Rear wheel of a rubber track on an indoor robot; it turns freely and keeps the track in line. Distances in mm from the track's middle plane, outward positive.
- Fixed steel pin, 3.5 across, free from a post's face at −5.95 to its head at +6.15.
- The post widens inward, with gussets out to radius 9.5 at −14.3. There it stands on a foot of radius 10.1, and the frame's plate lies at −15.5.
- Beside the post, at radius 7.8, two screws with 3.8 heads are driven after the wheel is on.
- Track: 28 wide, inner face at radius 13.2, 1.9 thick; lugs 20 wide, 1 high, 2.3 long at the root, 7.4 apart.
- A separate outer flange seats at +14.1 with a spigot of radius 10.45, 2 deep. Its four hooks, 3.6 wide, lie between radii 8 and 9.3 at the barbs and thicken to 10.25 at the spigot; the barbs reach in to 7.4 and catch at +0.35.
- Load 28 N across the pin, at up to 138 rpm, among hair and dust.
- 200,000 a year.

The post has to stand inside the wheel, so the wheel is hollow on both sides of a web that lies just outside the track's middle. The hub then straddles the load, from −5.8 to +6, with 0.15 mm of play at each end.

Moulded acetal needs no bush here: 28 N over 3.5 × 11.8 mm is 0.7 MPa. The bore is 3.7 mm.

The rim has a mean radius of 13.2 mm. Its pitch circle of 14.15 mm holds 2π × 14.15/7.4 = 12 lugs, hence twelve grooves, 1.35 mm deep. Under them 1.1 mm or more of rim is left, except at the lead-in on its outer edge. The fixed inner flange has a radius of 14.5 mm, high enough to guide the band but 0.6 mm below its outer face, so it stays off the floor.

The 1.8 mm web has four windows for the hooks. Between them, four 4.4 mm holes at radius 7.8 let the screws and their driver through. Eight ribs tie the hub to the rim.

CAD program (build123d, mm):

```python
"""Idler."""

import math
from functools import cache
from build123d import *

THIN = 1.8  # the web
GAP = 0.2  # between mouldings
SLIP = 0.1  # a side, at spigots and lips
LEAD = 0.3  # lead-in of bores and spigots
DRAFT = 0.6  # degrees
SLOPE = math.tan(math.radians(DRAFT))
SINK = 4.2
X = Vector(1, 0, 0)
Z = Vector(0, 0, 1)
TRACK_X = 37
TRACK_W = 28
WHEEL_R = 13.2
WHEEL_TEETH = 12
LUG_H = 1.1
LUG_L = (2.6, 1.6)
FLANGE_R = 14.5
FLANGE_T = 0.9
WHEEL_BORE = 10.6
WEB_X = 37.5
HUB_D = 6.4
WHEEL_RIBS, HOOKS, HOOK_R, HOOK_T, HOOK_W, BARB = 8, 4, 8, 1.2, 3.6, 0.6
IDLER_HUB_X = (31.2, 43)
IDLER_D = 3.5
FRAME_SCREW_R = 7.8  # before and behind the idler's post


def peg(foot, way, d, length):
    """A drafted post or core pin, d across at its tip."""
    return Solid.make_cone(d / 2 + length * SLOPE, d / 2, length, Plane(foot, z_dir=way))


def bore(mouth, way, d, depth, lead=LEAD, slope=0.0):
    """A hole with a lead-in at its mouth."""
    line = Wire.make_polygon([(0, 0, 0), (d / 2 + lead, 0, 0), (d / 2, 0, lead), (d / 2 - depth * slope, 0, depth), (0, 0, depth)])
    return Plane(mouth, z_dir=way) * Solid.revolve(Face(line), 360, Axis.Z)


def rib(foot, way, across, size, length, slope=SLOPE):
    """A drafted rib or pocket; size is its section at the tip, the first of the two along across."""
    ends = [(0, 2 * length * slope), (length, 0)]
    return Solid.make_loft([
        Wire.make_rect(size[0] + more, size[1] + more, Plane(Vector(foot) + way * at, across, way)) for at, more in ends
    ], ruled=True)


def lug(r, play):
    """The section of a lug inside the track, where that lies at radius r about the origin."""
    root, tip = (length / 2 + play for length in LUG_L)
    return [(r + 0.5, -root - 0.2), (r + 0.5, root + 0.2), (r - LUG_H - play, tip), (r - LUG_H - play, -tip)]


@cache
def wheel():
    """Rim, inner flange and web; along z from the middle of the track, outward."""
    near, far, web = -TRACK_W / 2 - GAP, TRACK_W / 2 + 0.1, WEB_X - TRACK_X
    with BuildPart() as part:
        with BuildSketch(Plane.XY.offset(near)):
            Circle(WHEEL_R - near * SLOPE)
            with PolarLocations(0, WHEEL_TEETH):
                Polygon(*lug(WHEEL_R, SLIP), align=None, mode=Mode.SUBTRACT)
        extrude(amount=far - near, taper=DRAFT)
        with Locations((0, 0, near - FLANGE_T / 2)):
            Cylinder(FLANGE_R, FLANGE_T)
        with BuildSketch(Plane.XZ):
            r = WHEEL_BORE
            Polygon((0, near - FLANGE_T), (r + 0.2, near - FLANGE_T), (r - 0.1, web), (0, web), align=None)
            Polygon((0, web + THIN), (r - 0.3, web + THIN), (r, far - LEAD), (r + LEAD, far), (0, far), align=None)
        revolve(axis=Axis.Z, mode=Mode.SUBTRACT)
        with PolarLocations((HUB_D / 2 + r) / 2 - 0.2, WHEEL_RIBS, start_angle=180 / WHEEL_RIBS):
            add(rib((0, 0, web + THIN), Z, X, (r - HUB_D / 2 + 0.8, 1), 3.4))
        # Windows for the flange's hooks, and between them holes through which the frame's rear screws are driven
        with BuildSketch(Plane.XY.offset(web)):
            with PolarLocations(HOOK_R, HOOKS, start_angle=180 / HOOKS):
                Rectangle(HOOK_R, HOOK_W + 2 * GAP)
            Circle(HOOK_R + HOOK_T + BARB + LEAD, mode=Mode.INTERSECT)
            Circle(HOOK_R - SLIP, mode=Mode.SUBTRACT)
            with PolarLocations(FRAME_SCREW_R, HOOKS):
                Circle((SINK + GAP) / 2)
        extrude(amount=THIN, mode=Mode.SUBTRACT)
    return part.part


web, (near, far) = WEB_X - TRACK_X, (x - TRACK_X for x in IDLER_HUB_X)
with BuildPart() as idler:
    add(wheel())
    add([peg((0, 0, web), Z, HUB_D, far - web), peg((0, 0, web), -Z, HUB_D, web - near)])
    add([bore((0, 0, z), way, IDLER_D + GAP, (far - near) / 2) for z, way in ((far, -Z), (near, Z))], mode=Mode.SUBTRACT)

result = idler.part
```
